Integrators mount their own equipment on top of a patrol robot, up to 50 kg of it. This part is the surface they use and drill. Positions are in mm, x rearward from the drive axle and y sideways.

- Usable area: at least 400 across by 350 along.
- Support: a level frame of bars 20 wide. Its outermost bars run along y ±217 from x −105 to 131. At the rear, one bar crosses from side to side at x 131, and two run from (45, ±55) to meet at (262, 0).
- Fixing points, all M4: (262, 0), (131, ±111), (−139, ±78) and (−105, ±217). Nothing may stand above the surface.
- Camera tower: its flat front, 170 wide, rises at x 303.
- Safety laser scanner: its round top, 92 across and centred at (−35, 0), ends 5 below the top of the frame. It looks out just under the frame, which is 12 deep, and its view must stay clear.
- Keypad on the deck below, left side: its keys must stay open from above. The nearest key corner is at (228, −194).
- People brush against its edges.
- Indoor use, visible, 20 a year.

Equipment may end up anywhere on the surface, so the overhang sets the thickness. It is longest at the slanted rear edges, up to 125 mm from the nearest bar. If all 490 N stood on 200 mm of such an edge, 4 mm plate would see 490 × 125 / (200 × 4² / 6) = 115 MPa. That is under half the yield of 6061-T6, but heavy equipment belongs over the bars.

The outline has eight sides, 476 × 528 mm overall. The rear corners are cut back to the tower's 170 mm width, which uncovers the keypad's keys and ends 1 mm short of the tower. Where the plate is 400 mm wide it is still 397 mm long.

It is laser-cut, and its edges are broken on the router, since hands meet them. Seven countersunk M4 holes keep the top flat. Take the plate off to drill it, as the scanner's top is only 5 mm below, and let no screw or nut stand out underneath within 50 mm of (−35, 0). Elsewhere they may stand out by 12 mm at most, the depth of the frame, or they could block the scanner's view. Anodising gives a surface that stands handling without paint.

CAD program (CadQuery, mm):

```python
"""Load plate."""

import cadquery as cq

LEFT, RIGHT = -1, 1
SIDES = (LEFT, RIGHT)


def mirrored(*points):
    """Each (x, y) on the left and on the right."""
    return [(x, side * y) for x, y in points for side in SIDES]


CLEARANCE = {2: 2.4, 2.5: 2.9, 3: 3.4, 4: 4.5, 5: 5.5, 6: 6.6, 8: 9}
SINK_RATIO = 2.24  # ISO 10642 head to thread
LOAD_T = 4
LOAD_R = 2
LOAD_FRONT, LOAD_CORNER, LOAD_TAPER_X = (-174, 203), (-123, 264), 179
NOSE_SCREW, CORNER_SCREW, MIDDLE_POST, REAR_POST = (-139, 78), (-105, 217), (131, 111), (262, 0)
THROUGH_POSTS = [REAR_POST, *mirrored(MIDDLE_POST)]
BEARER_THREADS = mirrored(NOSE_SCREW, CORNER_SCREW)
LOAD_SCREWS = [*THROUGH_POSTS, *BEARER_THREADS]
TOWER_X = 303
TOWER_HALF_W = 85


def both_sides(half):
    """The closed outline of which half is the left side."""
    return [*half, *[(x, -y) for x, y in reversed(half)]]


half = [LOAD_FRONT, LOAD_CORNER, (LOAD_TAPER_X, LOAD_CORNER[1]), (TOWER_X - 1, TOWER_HALF_W)]
plate = (
    cq.Workplane("XY")
    .polyline(both_sides([(x, -y) for x, y in half]))
    .close()
    .extrude(LOAD_T)
    .edges("|Z")
    .fillet(LOAD_R)
    .faces(">Z")
    .workplane(origin=(0, 0, LOAD_T))
    .pushPoints(LOAD_SCREWS)
    .cskHole(CLEARANCE[4], SINK_RATIO * 4, 90)
)

result = plate
```
